Design the housing that holds a ball screw lengthwise at its driven end. Measure y from the housing's motor-side face, x from the middle, z from the table; the screw is at z 43.

It holds two 28 × 8 mm bearings, outer rings ending 2 mm inside that face, and a 22 × 3 mm seal behind them. A cap with four M4 screws on a 25 mm square closes the front.

The bed has seats at z 16 from x 26.5 to 42.5, with M5 threads at x ±32.5, y 5 and 16, and a floor at z 14 with 4 mm dowels standing 6 mm up at x ±12, y 12.

A carriage passes over at z 64. Behind, a slider with a flat face (x ±18 from z 23 to 40, x ±33.5 from z 45 to 64) runs up to two 8 mm rubber stops on M3 screws at x ±17.5, z 54, which may be squeezed 4.5 mm. Its grease nipples, at x ±35, z 34.5, then reach y 21.6.

Thrust is 785 N either way, 2,545 N in a stall; the stops take 3,330 N. 1,200 yearly.

The thrust acts 27 mm above the seats and tries to tip the block: 2,545 × 0.027 = 69 N m in a stall. Four M5 screws at about 4.3 kN each resist with 2 × 4.3 × (5 + 16) = 181 N m about the front edge, so a block 24 mm thick stands firm.

I mill it from 6061-T6 and bore the steps in one set-up, so that bearings and seal share an axis: 28 mm for 18 mm, 22 mm for the next 4, then 19 mm through. Two ears, 84 mm across, sit on the seats. A tongue between them stays 0.4 mm off the floor and takes the dowels.

On the back a land stands out 3.5 mm. The slider meets it once the 8 mm stops have given 4.5 mm. Notches 4.3 mm deep in the ears keep the nipples from striking. The top at z 61 stays 3 mm under the carriage.

CAD program (build123d, mm):

```python
"""Bearing block, its motor-side face at y = 0. Values named _Y count from 74 mm in front of that face."""

from math import radians, tan
from build123d import *

AXIS_Z = 43
EDGE = 0.4  # broken edges
LEAD_IN = 0.5  # mouths of bores
FIT = 0.02  # play of a sliding fit, interference of a pressed one
PITCH = {3: 0.5, 4: 0.7, 5: 0.8, 6: 1.0}
CLEAR = {3: 3.4, 4: 4.5, 5: 5.5}
DRILL_POINT = 140
SEAT_Z = 16
RAIL_X = 35
BLOCK_Y, BLOCK_T, BLOCK_X, BLOCK_Z = 74, 24, 24, 61
EAR_X, EAR_Z, TONGUE_X, TONGUE_Z = 42, 36.5, 25, 14.4
EAR_SCREW_X, EAR_SCREWS_Y = 32.5, [79, 90]
DOWEL_D, DOWEL_L, DOWEL_X, DOWEL_PILOT = 4, 12, 12, (3.8, 7.5)  # tight in the base, sliding in the block
BEARING_D = 28
SEAL_D = 22
SEAL_SEAT = 4
LIP_D = 19
CAP_SCREWS = 25
CAP_THREAD = 10
BEARING_SEAT = 18
ANVIL_X, ANVIL_Z = 16, (20, 32)  # hard stop on the back of the block, below the screw
NOTCH_D, NOTCH_DEPTH, NOTCH_Z = 10.5, 4.3, 30.5  # room in the ears for the guides' nipples
BLOCK_BUMPER, BLOCK_BUMPER_AT = (11.5, 9.5, 8), (17.5, 54)
SQUEEZE = 4.5  # then the slider meets the land on the back
BUMPER_THREAD = 8
SHOULDER_Y = BLOCK_Y + BLOCK_T
ANVIL_T = BLOCK_BUMPER[2] - SQUEEZE


def both(x, *rest):
    """A place on the left and its twin on the right."""
    return [(-x, *rest), (x, *rest)]


def square(side, z=0):
    return [place for up in (-1, 1) for place in both(side / 2, z + up * side / 2)]


EAR_SCREWS = [place for y in EAR_SCREWS_Y for place in both(EAR_SCREW_X, y)]
DOWELS = both(DOWEL_X, BLOCK_Y + BLOCK_T / 2)
NOTCHES = both(RAIL_X, SHOULDER_Y - NOTCH_DEPTH + NOTCH_D / 2)


def front(y=0):
    """A face that looks toward the motor; its coordinates are x and z."""
    return Plane.XZ.offset(-y)


def back(y):
    """A face that looks away from the motor; its coordinates are -x and z."""
    return Plane((0, y, 0), x_dir=(-1, 0, 0), z_dir=(0, 1, 0))


def top(z, start_y=0):
    """A face that looks up, on a piece that starts at start_y along the travel."""
    return Plane((0, -start_y, z))


def outline(corners):
    with BuildSketch() as sketch:
        Polygon(*[corner[:2] for corner in corners], align=None)
        for x, y, radius in (corner for corner in corners if len(corner) == 3):
            fillet(sketch.vertices().sort_by_distance((x, y, 0))[0], radius)
    return sketch.sketch


def symmetric(half):
    right = [corner for corner in half if corner[0]]
    return outline(right + [(-x, *rest) for x, *rest in reversed(right)])


def turned(corners):
    """A solid of revolution about z, from (radius, z) corners."""
    with BuildPart() as part:
        with BuildSketch(Plane.XZ):
            add(outline(corners))
        revolve(axis=Axis.Z)
    return part.part


def bored(*steps, lead=LEAD_IN, point=False):
    """The room of a hole below z = 0: (diameter, depth) steps under a chamfered mouth."""
    corners, z = [(0, 0)] + [(steps[0][0] / 2 + lead, 0)] * (lead > 0), lead
    for d, depth in steps:
        corners += [(d / 2, -z), (d / 2, -depth)]
        z = depth
    return turned(corners + [(0, -z - point * steps[-1][0] / 2 / tan(radians(DRILL_POINT / 2)))])


def tapped(d, depth):
    """A blind tapped hole, drilled three pitches past its thread."""
    return bored((d, depth), (d - PITCH[d], depth + 3 * PITCH[d]), lead=EDGE, point=True)


def dowel_hole(d, depth=DOWEL_L / 2):
    return bored((d, depth), DOWEL_PILOT, lead=EDGE, point=True)


def block_outline():
    return symmetric([(TONGUE_X, TONGUE_Z), (TONGUE_X, SEAT_Z), (EAR_X, SEAT_Z), (EAR_X, EAR_Z, 1.5), (BLOCK_X, EAR_Z), (BLOCK_X, BLOCK_Z, 3)])


def anvil_outline():
    """The land that the slider meets when the rubber stops are spent."""
    return symmetric([(ANVIL_X, z, 2) for z in ANVIL_Z])


with BuildPart() as part:
    with BuildSketch(front()):
        add(block_outline())
    extrude(amount=-BLOCK_T)
    with BuildSketch(back(BLOCK_T)):
        add(anvil_outline())
    extrude(amount=ANVIL_T)
    with Locations(front()):
        with Locations((0, AXIS_Z)):
            add(bored((BEARING_D, BEARING_SEAT), (SEAL_D, BEARING_SEAT + SEAL_SEAT), (LIP_D, BLOCK_T)), mode=Mode.SUBTRACT)
        with Locations(square(CAP_SCREWS, AXIS_Z)):
            add(tapped(4, CAP_THREAD), mode=Mode.SUBTRACT)
    with Locations(back(BLOCK_T)), Locations(both(*BLOCK_BUMPER_AT)):
        add(tapped(3, BUMPER_THREAD), mode=Mode.SUBTRACT)
    with Locations(top(EAR_Z, BLOCK_Y)), Locations(EAR_SCREWS):
        Hole(CLEAR[5] / 2, EAR_Z - SEAT_Z)
    with Locations(top(EAR_Z, BLOCK_Y)), Locations(NOTCHES):
        Hole(NOTCH_D / 2, EAR_Z - NOTCH_Z)
    with Locations(top(TONGUE_Z, BLOCK_Y)), Locations(DOWELS):
        add(dowel_hole(DOWEL_D + FIT), rotation=(180, 0, 0), mode=Mode.SUBTRACT)

result = part.part
```
